- Job: ties a robot finger's tip to its root segment, so that the tip curls as the finger bends.
- Neighbours: one shoulder screw on the root and one on the tip. Their axes are parallel and must stay 31 mm apart. Each shoulder is 3 mm across and 2 mm long, under a 4.5 mm head.
- Both segments present flat faces in one plane under the link.
- Load: 65 N along the line of centres, push or pull, when a shut finger is stalled at its tip.
- Motion: both ends turn freely, slowly and by less than half a turn.
- Dry rooms, in plain view.
- 800 a year, four in each hand.

A flat strip with two eyes does this job. It is cut by laser from 1.5 mm 5052-H32, which leaves 0.5 mm of end play on a 2 mm shoulder.

The eyes are 6.5 mm across with 3.05 mm holes. A laser holds a hole only to about 0.1 mm, so the holes are cut at 2.8 mm and reamed to 3.05 mm. That gives 0.05 mm of running clearance and 1.7 mm of wall, and the rim is wider than the screw's head. At 65 N the hole sees 65 / (3 x 1.5) = 14 MPa.

The strip is 4.5 mm wide and its spine is bowed by 4 mm. The bow costs bending: 65 x 4 / 5.06 = 51 MPa, plus 10 MPa of direct stress. The alloy yields near 190 MPa, so the link has a factor of three and needs no stronger sheet.

CAD program (build123d, mm):

```python
"""Finger tip link."""

from build123d import *

LINK_T = 1.5  # thickness of the aluminium sheet
EYE_HOLE = 3.05
C_LINK = 31
C_BOW = 4
CUT = Mode.SUBTRACT


def link(spine, length, width, eye, far_eye=None):
    """A flat link along a spine, with an eye at each end; far_eye is the size and bore of the second, if it differs."""
    with BuildPart() as plate:
        with BuildSketch():
            SlotArc(spine, width)
            for x, (d, bore) in ((0, (eye, EYE_HOLE)), (length, far_eye or (eye, EYE_HOLE))):
                with Locations((x, 0)):
                    Circle(d / 2)
                    Circle(bore / 2, mode=CUT)
        extrude(amount=LINK_T)
    return plate.part


with BuildLine() as spine:
    SagittaArc((0, 0), (C_LINK, 0), C_BOW)

result = link(spine.wire(), C_LINK, 4.5, 6.5)
```
